- One of a pair on a lift-off cabinet door. The user lifts the door a few millimetres, then pulls it off its magnets.
- Door: 1.5 mm steel. Its outer face is the datum. Two 4.5 mm holes, 104 mm apart, are reached from behind.
- Pull: up to 90 N on each handle, if the door's seal no longer helps.
- Fingers in work gloves need at least 25 mm behind the grip.
- Nothing may stand out more than 50 mm from the door, or it would pass the vehicle's tracks and catch on vines.
- Outdoors, wet hands, spray residue. 80 a year.

A bow of 8 mm round rod is smooth to hold and has no edges for vines to catch. In 304 stainless it needs no coating that gloves would wear off.

The rod's centreline stands 32 mm from the door. That leaves 28 mm for the fingers and puts the outside at 36 mm, well under 50. Both bends have a 14 mm radius on the centreline, which bends cold without a special tool.

Each straight leg is 18 mm long. It takes an M4 thread 8 mm deep, whose core hole ends about 10 mm in, clear of the bend. Screws from behind leave nothing outside to undo.

Pulled at mid-span as a simple beam, the rod sees 90 × 104 / 4 / 50.3 = 47 MPa, so it will not bend in use.

The part in OpenSCAD (millimetres):

```openscad
// Door handle.

$fn = 96;

PITCH = 0.7;  // M4
CORE = 3.3;
HANDLE_L = 104;
HANDLE_H = 32;
HANDLE_D = 8;
HANDLE_R = 14;
eps = 0.01;

half = HANDLE_L / 2;

// A bore that goes up from z = 0.
module hole(d, depth) {
    translate([0, 0, -eps])
        cylinder(d = d, h = depth + eps);
}

// A blind thread, with its core hole three pitches deeper.
module tapped(m, depth) {
    hole(m, depth);
    hole(CORE, depth + 3 * PITCH);
}

// A round bar, bent into a U that stands on z = 0.
module bar() {
    steps = $fn / 4;
    bend_y = half - HANDLE_R;
    bend_z = HANDLE_H - HANDLE_R;

    // Each section: its angle around the bend, and the bend's centre in y and z.
    sections = concat(
        [[0, -bend_y, 0]],
        [for (i = [0 : steps]) [90 * i / steps, -bend_y, bend_z]],
        [for (i = [0 : steps]) [90 + 90 * i / steps, bend_y, bend_z]],
        [[180, bend_y, 0]]
    );
    n = $fn;
    last = len(sections) - 1;

    points = [
        for (s = sections, i = [0 : n - 1])
            let (t = 360 * i / n, r = HANDLE_R - HANDLE_D / 2 * sin(t))
            [HANDLE_D / 2 * cos(t), s[1] - r * cos(s[0]), s[2] + r * sin(s[0])]
    ];
    sides = [
        for (k = [0 : last - 1], i = [0 : n - 1])
            let (j = (i + 1) % n)
            [k * n + j, k * n + i, (k + 1) * n + i, (k + 1) * n + j]
    ];
    ends = [
        [for (i = [0 : n - 1]) i],
        [for (i = [n - 1 : -1 : 0]) last * n + i]
    ];
    polyhedron(points = points, faces = concat(sides, ends), convexity = 4);
}

difference() {
    bar();
    for (s = [-1, 1])
        translate([0, s * half, 0])
            tapped(4, 8);
}
```
